We take the play out of a robot's roll gear by splitting it. You design the thin half, 1,500 a year.

The thick half has 146 teeth of module 1, profile shift −0.4. From its side face (datum) a boss of 104.96 diameter stands out 5 mm and ends against a bearing. That bearing's turning inner ring is 108 across; its fixed outer ring starts just outside. Your half turns on the boss and meshes with the same pinion: 13 teeth, shift +0.4, 79.5 mm between centres.

Six springs in the thick half push 5 mm pins that you carry. The pins sit 60.5 out and 7 along the tangent, every 60°, and the total torque is 29 N m. For assembly the half is wound back with a pin spanner and held by a 5 mm setting pin at radius 62, 30° from the first spring. It runs in grease.

The teeth must match the thick half, so they are the same: 146 of module 1, shifted by −0.4. The gear slides on its neighbour and its teeth are always loaded, hence 16MnCr5, hobbed, case-hardened, then ground on both sides and in the bore.

The toothed disc is 3.5 mm thick. The springs load it with 29 / 0.073 = 397 N at the pitch circle; with a form factor of about 2.1 that is some 240 MPa at the root, well within a case-hardened tooth.

A hub of 108 diameter adds 1.3 mm, for 4.8 in all. It leaves 0.2 mm of float in the 5 mm gap, and it can touch only the turning inner ring: the disc stays at least 1.3 mm clear of the fixed one. The 105 bore has 0.04 of play on the boss.

Six 5 mm holes take the spring pins. Three more on a 124 circle serve the setting pin and the spanner.

The part in CadQuery (millimetres):

```python
"""Scissor gear."""

import math
import cadquery as cq


class Gear:
    def __init__(self, module, teeth, shift, thinned=0.05):  # thinned: the share of the module that comes off each tooth
        self.module, self.teeth, self.shift, self.thinned = module, teeth, shift, thinned


def polar(radius, angle, centre=(0, 0)):
    return (centre[0] + radius * math.cos(math.radians(angle)), centre[1] + radius * math.sin(math.radians(angle)))


def circle_of(count, pcd, start=None, centre=(0, 0)):
    """A bolt circle; unless start is given it straddles the x axis."""
    return [polar(pcd / 2, (180 / count if start is None else start) + k * 360 / count, centre) for k in range(count)]


def tip(gear):
    return round(gear.module * (gear.teeth + 2 + 2 * gear.shift), 2)


J4_RING = Gear(1, 146, -0.4)
J4_RING_X = 175
J4_RING_W = 14
J4_BEARING_X = (194, 218)
RING_BOSS, RING_L, SCISSOR_W = 105, J4_BEARING_X[0] - J4_RING_X, 3.5
SPRINGS = 6
SPRING_RADIUS = 60.5
SPRING_FITTED = 14
SPRING_FOOT = -9.5
SPRING_PIN = 5
SPRING_PIN_AT, SPRING_ANGLES = SPRING_FOOT + SPRING_FITTED + SPRING_PIN / 2, [k * 360 / SPRINGS for k in range(SPRINGS)]
SETTING_PCD = 124
SETTING_HOLE, SPANNER_HOLES = [polar(SETTING_PCD / 2, 180 / SPRINGS)], circle_of(2, SETTING_PCD)


def by_spring(angle, along, out=0):
    return polar(along, angle + 90, polar(SPRING_RADIUS + out, angle))


SPRING_PINS = [by_spring(a, SPRING_PIN_AT) for a in SPRING_ANGLES]
SCISSOR_FLOAT = 0.2  # between faces that are ground after hardening
SCISSOR_L = RING_L - J4_RING_W - SCISSOR_FLOAT
SCISSOR_BOSS = 108
SCISSOR_EDGE = 0.3


def half_tooth(gear, radius):
    """Half the angle, in degrees, that a tooth of 20 degrees pressure angle fills at a radius."""
    pressure, involute = math.radians(20), lambda a: math.tan(a) - a
    base = gear.module * gear.teeth / 2 * math.cos(pressure)
    at_pitch = (math.pi / 2 + 2 * gear.shift * math.tan(pressure) - gear.thinned) / gear.teeth
    return math.degrees(at_pitch + involute(pressure) - involute(math.acos(min(base / radius, 1))))


def tooth_spaces(gear, start, end):
    """The ring that cuts involute teeth into a blank."""
    root, outer = tip(gear) / 2 - 2.25 * gear.module, tip(gear) / 2 + 0.02
    radii = [root, root + 0.55 * (outer - root), outer]
    flanks = [[polar(r, 360 / gear.teeth * k + side * half_tooth(gear, r)) for r in radii[::-side]] for k in range(gear.teeth) for side in (-1, 1)]
    ring = cq.Workplane("XY", origin=(0, 0, start)).circle(outer + 1).moveTo(*flanks[-1][-1])
    for first, middle, last in flanks:
        ring = ring.lineTo(*first).threePointArc(middle, last)
    return ring.close().extrude(end - start)


blank = (
    cq.Workplane("XY")
    .circle(tip(J4_RING) / 2)
    .extrude(SCISSOR_W)
    .edges("%CIRCLE")
    .chamfer(SCISSOR_EDGE)
    .faces(">Z")
    .workplane(origin=(0, 0, SCISSOR_W))
    .circle(SCISSOR_BOSS / 2)
    .extrude(SCISSOR_L - SCISSOR_W)
    .faces(">Z")
    .edges()
    .chamfer(SCISSOR_EDGE)
    .faces(">Z")
    .workplane(origin=(0, 0, SCISSOR_L))
    .hole(RING_BOSS)
    .edges(cq.selectors.RadiusNthSelector(0))
    .chamfer(SCISSOR_EDGE)
)

# spring pins, setting and spanner holes
holes = (
    cq.Workplane("XY")
    .pushPoints(SPRING_PINS + SETTING_HOLE + SPANNER_HOLES)
    .circle(SPRING_PIN / 2)
    .extrude(SCISSOR_W + 0.5)
)

result = blank.cut(holes).cut(tooth_spaces(J4_RING, -1, SCISSOR_W + 1))
```
